Inside the hub of a flying toy, a soft pouch cell stands upright under a circuit board. Something has to keep the cell down on the floor and the board up against its stops, without hurting the pouch.

The cell's top face is 6.5 mm wide and 17 long, with its long edges rounded by 1 mm. A controller chip hangs from the board over it and leaves a gap of 0.9 mm. The chip's middle is 0.9 mm from the cell's centre line, on the side away from the spin axis. Cells vary in height and swell a little with age. The part goes on the cell before the cell enters the hub, and must not fall off on the way. The hub spins at up to 1,800 rpm and takes falls of 1 m. Plan for 300,000 a year.

A rigid spacer would press on the pouch as soon as a cell came out tall, so this is a foam pad. It is 1.2 mm thick and is squeezed to 0.9, a quarter of its thickness. That keeps a light push on both cell and board, and leaves room for the cell to grow.

The pad measures 3.0 × 5.0 mm and sits under the chip, not on the cell's centre line. Its outer edge then laps 0.15 mm over the cell's rounded edge, which soft foam can follow.

Self-adhesive foam tape holds it on the cell during assembly. A plain rectangle is cut from the tape with a steel-rule die, and needs no mould.

The model, in build123d:

```python
"""Cell pad."""

import functools
from build123d import *

PAD_T = 1.2
PAD_W = 3.0
PAD_L = 5.0
UP = (Align.CENTER, Align.CENTER, Align.MIN)


@functools.cache
def make_cell_pad():
    with BuildPart() as pad:
        Box(PAD_W, PAD_L, PAD_T, align=UP)
    return pad.part


result = make_cell_pad()
```
